Two of these parts, one on each face, join the hub at the elbow end of a robot's forearm to the block that carries its wrist. The space between them stays open. Distances run along the forearm from the elbow's axis.

- Hub: 36 mm wide, from 36 to 72 mm, with M3 threads at 44 and 64 mm, 11 mm either side of the middle.
- Wrist block: 36 mm wide, from 128 mm on, with pilots for 2.9 mm tapping screws at 138 mm, 11 mm either side. At 152.5 mm it steps outward, and the part must end before that.
- Load on each: 0.6 N m of bending in its own plane when the hand is upright, or 40 N along it and 4 N across it when the forearm is rolled over by 90°.
- Visible, near white, in damp air. Low weight helps the elbow.
- 20 a year.

I start with the largest moment, in the plane of the rail: 600 N mm on a section 4 mm thick and 36 mm deep is 600 / 864 = 0.7 MPa. Rolled over, the 4 N bend the free 56 mm between hub and wrist block across the thin side: 4 × 28 / 96 = 1.2 MPa, or 1.5 MPa with the 40 N along it. Both are so little that metal would only add weight where the elbow has to lift it. White ABS sheet carries it and needs no paint.

Each rail is a plain rectangle, routed from the sheet, 116 × 36 × 4 mm with 4 mm corners. A laser would melt the edges of ABS and give off poisonous fumes. It is as wide as the hub and the block, starts flush with the hub's end and stops 0.5 mm before the wrist block's step.

Six 3.4 mm holes are drilled, four at the hub and two at the wrist. The hub gets two rows, 20 mm apart, because the bending is greatest there. The outline is the same from both sides, so one drawing serves both faces of the forearm.

The model, in OpenSCAD:

```openscad
// Forearm rail.

$fn = 96;

ARM_T = 4;
RAIL = [36, 152];
RAIL_W = 36;
CORNER_R = 4;
SCREW_CLEAR = 3.4;  // M3
HUB_RAIL_SCREWS = [for (x = [44, 64], y = [-11, 11]) [x, y]];
WRIST_RAIL_SCREWS = [for (y = [-11, 11]) [138, y]];
eps = 0.01;

module bore(d, z, spots) {
    for (p = spots)
        translate([p[0], p[1], z[0] - eps])
            cylinder(d = d, h = z[1] - z[0] + 2 * eps);
}

module rounded_rectangle(x, y, r) {
    translate([x[0], y[0]])
        offset(r = r)
            offset(delta = -r)
                square([x[1] - x[0], y[1] - y[0]]);
}

difference() {
    linear_extrude(height = ARM_T)
        rounded_rectangle(RAIL, [-RAIL_W / 2, RAIL_W / 2], CORNER_R);
    bore(SCREW_CLEAR, [0, ARM_T], concat(HUB_RAIL_SCREWS, WRIST_RAIL_SCREWS));
}
```
